Where a bait boat's 3 mm propeller shaft leaves the hull, something must hold its bearings in line and its seal against the water. Two sintered bushes, 6.03 mm outside and 6 mm long, and a lip seal, 8.2 mm outside and 4 mm long, go into this part. From its wet end forward it sits in a plastic socket 22 mm long, which widens by 0.6 degrees a side from 9.60 to 10.06 mm. A thrust washer of 8 mm outside diameter runs 35.2 mm from the wet end. The propeller overhangs, its middle 34.5 mm behind the wet end. Fresh water, sand and grease; 4,000 a year.

The overhung propeller wants its two bushes far apart and truly in line. One straight 6 mm bore takes both, and a length of 35 mm lets them stand near its ends, with grease between them. The bore, the 8 mm seal seat and the outer taper are all cut in one holding, so the shaft runs true to the socket.

Free-cutting brass C360 turns and reams cleanly and does not rust. The outside is 10 mm, which leaves about 2 mm of wall round the bushes. Over the last 22 mm it narrows to 9.54 mm at the socket's own angle. That centres it along its whole length and leaves a film of 0.03 mm for the adhesive. The thinnest wall, round the seal, is still about 0.8 mm. Small chamfers lead in the seal and the forward bush. The aft bush goes in through the seal seat, and there the edge of the 6 mm bore is drawn sharp: it needs a chamfer of 0.3 mm too.

The part in CadQuery (millimetres):

```python
"""Stern tube."""

import math
import cadquery as cq

DRAFT = 1
TUBE_D = 10
TUBE_L = 35
BUSH_D = 6
LIP_SEAL_D = 8
LIP_SEAL_L = 4
SLEEVE_L = 22
SLEEVE_TAPER = 0.6  # degrees a side


def lean(height, angle=DRAFT):
    """How far a drafted face moves over a height."""
    return abs(height) * math.tan(math.radians(angle))


def turned(points):
    """A solid of revolution about Z from its outline of (radius, height)."""
    return cq.Workplane("XZ").polyline(points).close().revolve(360, (0, 0), (0, 1))


TUBE_END_D = TUBE_D - 2 * lean(SLEEVE_L, SLEEVE_TAPER)

r, end, bush, seal = TUBE_D / 2, TUBE_END_D / 2, BUSH_D / 2, LIP_SEAL_D / 2
tube = turned([
    (seal + 0.3, 0),
    (end - 0.2, 0),
    (end, 0.2),
    (r, SLEEVE_L),
    (r, TUBE_L - 0.3),
    (r - 0.3, TUBE_L),
    (bush + 0.3, TUBE_L),
    (bush, TUBE_L - 0.3),
    (bush, LIP_SEAL_L),
    (seal, LIP_SEAL_L),
    (seal, 0.3),
])

result = tube
```
